At the tail of a drone, two push buttons sit just inside the hull. They belong to the frame, so that the hull comes off with no wire on it. Datum: craft centre, +y to the tail, z = 0 on the underside of the upper frame plate, mm.

- Screws come down through the 1.5 mm plate at (±7, 148).
- The buttons face the tail at x = ±30, z = -11. Their heads seat at y = 157.
- Each button has a 12 mm threaded barrel, 12 long, a 14 mm head and a nut 14 across flats. It reaches 23 behind its seat with its tabs.
- The hull's tail wall begins just behind the heads and is about 100 wide there.
- The load is a thumb's push.
- 300 a year.

A thumb's push is small, so the layout follows the buttons. An upright wall 80 x 20 mm carries them in 12.2 mm holes. A nut measures 16.2 mm over its corners, so at 11 mm below the plate it ends 19.1 mm down, still on the wall. The wall is 3 mm thick, which leaves ample barrel thread for the nut.

In the middle, between the two buttons, a foot 26 mm wide, 12 mm deep and 9 mm high runs forward under the plate. There it stays clear of barrels and tabs. Two 2.4 mm holes go right through it for 2.9 mm thread-forming screws, which bite about 8 mm. The wall's lower corners are rounded to 6 mm.

For 300 a year I print it in PA12, which holds such screws well and needs no mould.

The model, in build123d:

```python
"""Switch bracket. Hangs under the upper frame plate's tail, so that the hull comes off with no wire on it.
Heights count from the ground: the plate's underside, the brief's z = 0, lies at z = 522 here."""

from build123d import *

ARM_Z = 506  # height of the drone's arms, midway between the two frame plates
PILOT = 2.4  # for 2.9 thread-forming screws
BRACKET = 32  # the gap between the frame plates
UPPER_Z = ARM_Z + BRACKET / 2
SWITCH_X, SWITCH_Z, SWITCH_Y, SWITCH_HOLE = 30, 511, 157, 12.2  # main switch and arming button, on the frame, sunk behind the hull's tail
SWITCH_WALL, SWITCH_FOOT = (80, 3, 20), (26, 12, 9)
SWITCH_SCREWS = [(x, 148) for x in (-7, 7)]
SWITCH_SEATS = [Plane((x, SWITCH_Y, SWITCH_Z), x_dir=(1, 0, 0), z_dir=(0, 1, 0)).location for x in (SWITCH_X, -SWITCH_X)]  # main switch, arming button

hanging = (Align.CENTER, Align.MAX, Align.MAX)
with BuildPart() as bracket:
    with Locations((0, SWITCH_Y, UPPER_Z)):
        Box(*SWITCH_WALL, align=hanging)
    fillet(bracket.edges().filter_by(Axis.Y).group_by(Axis.Z)[0], 6)
    with Locations((0, SWITCH_Y - SWITCH_WALL[1], UPPER_Z)):
        Box(*SWITCH_FOOT, align=hanging)
    with Locations(*SWITCH_SEATS):
        Hole(SWITCH_HOLE / 2, SWITCH_WALL[1])
    with Locations(*[(x, y, UPPER_Z) for x, y in SWITCH_SCREWS]):
        Hole(PILOT / 2, SWITCH_FOOT[2])

result = bracket.part
```
